Four posts on a moving table guide a frame that presses foam blocks down. Each post also carries a belt idler and brackets, and two of the posts carry end stops; their heights are set during assembly.

Datum: centre of the post's foot.
- Foot: two M8 screws come up from below at ±20 mm along the table's travel and reach 19 mm into the post.
- Top: bars rest on it at 1,414 mm. Two M8 screws at ±20 mm reach down as much as 18 mm.
- A nylon guide wraps round the post and slides between 254 and 1,326 mm, so that length must be smooth and free of fittings that stand out into its way.
- The belts can lift one post with 900 N if a corner jams.
- The table brakes at up to 7 m/s² along its travel.
- Foam dust; 160 a year.

Fittings that are set on assembly call for slots, so I use standard slotted profile, 80 x 40 mm, in 6063. Slot nuts sit below the surface, and the anodised faces that come with the profile are a good track for nylon.

The 80 mm side lies along the travel, because braking throws the cage that way.

The profile has two bores 40 mm apart, which match the screws at ±20 mm. They measure 6.8 mm, the tapping size for M8, so each end needs only a tap. Threads 25 mm deep take the 19 mm of screw at the foot and the 18 mm at the top with room to spare. One M8 screw alone would hold the 900 N of a jammed corner.

The saw cut sets the length of 1,414 mm. Nothing is drilled through the faces, so the guide's path stays clean.

The part in FreeCAD (millimetres):

```python
"""Cage post, drawn lying along x about its middle: the foot is the end at x = -707, and the table travels along y."""

import FreeCAD as App
import Part
from FreeCAD import Vector

RIGHT = Vector(1, 0, 0)
SIDES = (-1, 1)
PROFILE, SLOT_W, SLOT_LIP, SLOT_DEPTH, PROFILE_BORE = 40, 8.2, 4.3, 12.2, 6.8
CARRIAGE_TOP = 420
POST_FOOT_T = 12
CAGE_TOP = 1890
GATE_T = 4  # packers under the posts, through which an endless band gets into the cage
POST_LOW, POST_TOP = CARRIAGE_TOP + POST_FOOT_T + GATE_T, CAGE_TOP - PROFILE


def bar(length, width, height, y=0, z=0):
    """A rectangular bar along x, centred on (0, y, z)."""
    return Part.makeBox(length, width, height, Vector(-length / 2, y - width / 2, z - height / 2))


def rounded_bar(length, width, height, radius):
    """A bar about the x axis with its long edges rounded."""
    box = bar(length, width, height)
    return box.makeFillet(radius, [e for e in box.Edges if e.BoundBox.XLength > length / 2])


def profile(length):
    """A slot-8 profile along x: two cells of 40 side by side along y."""
    half, lip, floor = PROFILE / 2, PROFILE / 2 - SLOT_LIP, PROFILE / 2 - SLOT_DEPTH
    flank = [(SLOT_W / 2, half + 1), (SLOT_W / 2, lip), (10, lip), (10, floor + 5), (5, floor)]
    corners = [Vector(-length / 2, u, v) for u, v in flank[::-1] + [(-u, v) for u, v in flank]]
    slot = Part.Face(Part.makePolygon(corners + corners[:1])).extrude(RIGHT * length)

    cuts = [rounded_bar(length, 16, 32, 3)]
    for y, turns in [(-half, (0, 90, 180)), (half, (0, 180, 270))]:
        cuts.append(Part.makeCylinder(PROFILE_BORE / 2, length, Vector(-length / 2, y, 0), RIGHT))
        for turn in turns:
            cuts.append(slot.rotated(Vector(0, 0, 0), RIGHT, turn).translated(Vector(0, y, 0)))
    for sy in SIDES:
        for sz in SIDES:
            cuts.append(bar(length, 5, 5, sy * (PROFILE - 5), sz * (PROFILE / 2 - 5)))
    return rounded_bar(length, 2 * PROFILE, PROFILE, 3).cut(cuts)


length = POST_TOP - POST_LOW
post = profile(length)
drills = [
    Part.makeCylinder(8 / 2, 25, Vector(end * length / 2, s * PROFILE / 2, 0), Vector(-end, 0, 0))
    for end in SIDES
    for s in SIDES
]

result = post.cut(drills)
Part.show(result)
```
